Design the sloping front of a small tracked robot, between two side walls whose inner faces are 141 mm apart. Coordinates are x forward, z above the floor.

The walls' front edges slope from (90.5, 91.5) down to (115, 65), and the plate should lie flush with them. M3 screws enter through each wall at (93.2, 74.4) and (102.1, 64.9), with no access for a spanner behind. The top cover ends at x = 93 with its underside at z = 90. Inside each wall an M6 nut, 10 across flats, stands 7 mm inward at (116.5, 58). The tracks reach x = 140 and must touch a wall first.

Reckon with a steady 45 N on the middle from a chair leg between the tracks. Allow for two 8 mm lamps, 53.5 mm either side of centre, and small M3 accessories. Quantity: 2,000 a year.

The chair leg decides the section. On a 141 mm span, 45 N gives 45 x 141 / 4 = 1,590 N mm. Across the middle, 28 mm of metal is left beside the slots; at 1.52 mm thick that means about 150 MPa, under the 205 MPa or so at which stainless 304 yields. The plate is laser-cut, folded and powder-coated.

The face slopes at 47 degrees, in line with the walls. Its side flanges hold pressed-in M3 nuts in 4.2 mm holes. They are only 29.5 mm long, because the M6 nut sits just beyond their lower end, with less than 1 mm to spare. Between the nuts the face runs on down to a blunt point near x = 119, well behind the tracks' front. The upper edge stops about 1 mm under the cover.

Three 3.4 mm slots take accessories, and two 8.5 mm holes the lamps.

CAD program (FreeCAD, mm):

```python
"""Nose plate, drawn flat: its outer face lies on z = 0, x runs down the slope, y to the robot's right and z into the robot.
The origin stands midway between the walls, at (104.3, 76.6) in the brief's x and z."""

import math
import FreeCAD as App
import Part
from FreeCAD import Vector

SIDES = (1, -1)  # right, left
M3_CLEAR = 3.4
SHEET_T, BEND_R = 1.52, 2
FOLD = SHEET_T + BEND_R
HULL_Y = 72  # outer face of a side plate
INNER_Y = HULL_Y - SHEET_T
BASE_Y = INNER_Y - FOLD  # where the bends of the cross plates begin
CLINCH_HOLE = 4.2
SCREW_DEPTH = 9.6  # of the side screws under a cross plate's outer face
NOSE_BEND_X = (-14, 15.5)
NOSE_BROW, NOSE_TIP = (-16.5, 38), (21.5, 36)  # how far out, how far to each side
NOSE_FLANGE = [(-14, 8, 2), (-10, 15, 2), (15.5, 15, 2)]
NOSE_HOLES = [(-6, SCREW_DEPTH), (7, SCREW_DEPTH)]
NOSE_SLOTS = [(-8, 38), (0, 42.5), (8, 38)]  # x, how far to each side
LAMP_HOLE_Y, LAMP_HOLE_D = 53.5, 8.5


def profile(corners):
    """A polygon; a corner's third number is its radius."""
    points = [Vector(c[0], c[1], 0) for c in corners]
    arcs, ends = [], []
    for i, corner in enumerate(corners):
        p = points[i]
        if len(corner) < 3:
            arcs.append(None)
            ends.append((p, p))
            continue
        r = corner[2]
        u = (points[i - 1] - p).normalize()
        v = (points[(i + 1) % len(points)] - p).normalize()
        angle = u.getAngle(v) / 2
        start = p + u * (r / math.tan(angle))
        end = p + v * (r / math.tan(angle))
        middle = p + (u + v).normalize() * (r / math.sin(angle) - r)
        arcs.append(Part.Arc(start, middle, end).toShape())
        ends.append((start, end))
    edges = []
    for i, arc in enumerate(arcs):
        edges.append(Part.LineSegment(ends[i - 1][1], ends[i][0]).toShape())
        if arc:
            edges.append(arc)
    return Part.Face(Part.Wire(edges))


def holes(d, spots):
    """Cutters for round holes through a flat sheet."""
    return [Part.makeCylinder(d / 2, SHEET_T + 2, Vector(x, y, -1)) for x, y in spots]


def slots(spots, width=M3_CLEAR):
    """Cutters for slots that run across the middle."""
    r = width / 2
    cutters = []
    for x, y in spots:
        a, b = Vector(x - r, -y, -1), Vector(x + r, -y, -1)
        c, d = Vector(x + r, y, -1), Vector(x - r, y, -1)
        wire = Part.Wire([
            Part.Arc(a, Vector(x, -y - r, -1), b).toShape(),
            Part.LineSegment(b, c).toShape(),
            Part.Arc(c, Vector(x, y + r, -1), d).toShape(),
            Part.LineSegment(d, a).toShape(),
        ])
        cutters.append(Part.Face(wire).extrude(Vector(0, 0, SHEET_T + 2)))
    return cutters


def flange(x0, x1, y, corners, spots):
    """The bend and flange that rise from a plate's edge at y, toward +y; corners and the clinch nuts' spots are (x, height over the plate's outer face)."""
    k = math.sqrt(0.5)
    a, b = Vector(x0, y, 0), Vector(x0, y + FOLD, FOLD)
    c, d = Vector(x0, y + BEND_R, FOLD), Vector(x0, y, SHEET_T)
    bend = Part.Face(Part.Wire([
        Part.Arc(a, Vector(x0, y + FOLD * k, FOLD - FOLD * k), b).toShape(),
        Part.LineSegment(b, c).toShape(),
        Part.Arc(c, Vector(x0, y + BEND_R * k, FOLD - BEND_R * k), d).toShape(),
        Part.LineSegment(d, a).toShape(),
    ])).extrude(Vector(x1 - x0, 0, 0))

    wall = profile([(x0, FOLD), *corners, (x1, FOLD)]).extrude(Vector(0, 0, SHEET_T))
    wall = wall.cut(holes(CLINCH_HOLE, spots))
    upright = App.Placement(Vector(0, y + FOLD, 0), App.Rotation(Vector(1, 0, 0), 90))
    return bend.fuse(wall.transformed(upright.toMatrix()))


def cross_plate(plate, bend_x, corners, spots):
    """A plate between the sides, with a flange at each of them."""
    side = flange(*bend_x, BASE_Y, corners, spots)
    other_side = side.mirror(Vector(0, 0, 0), Vector(0, 1, 0))
    return plate.multiFuse([side, other_side]).removeSplitter()


top, bottom = NOSE_BEND_X
half = [(NOSE_BROW[0], NOSE_BROW[1], 2), (top, NOSE_BROW[1] + 3, 2), (top, BASE_Y), (bottom, BASE_Y), (bottom, NOSE_TIP[1], 10)]
other_half = [(x, -y, *rest) for x, y, *rest in reversed(half)]
plate = profile([*half, (NOSE_TIP[0], 0, 10), *other_half]).extrude(Vector(0, 0, SHEET_T))
plate = plate.cut(slots(NOSE_SLOTS) + holes(LAMP_HOLE_D, [(0, s * LAMP_HOLE_Y) for s in SIDES]))

result = cross_plate(plate, NOSE_BEND_X, NOSE_FLANGE, NOSE_HOLES)
Part.show(result)
```
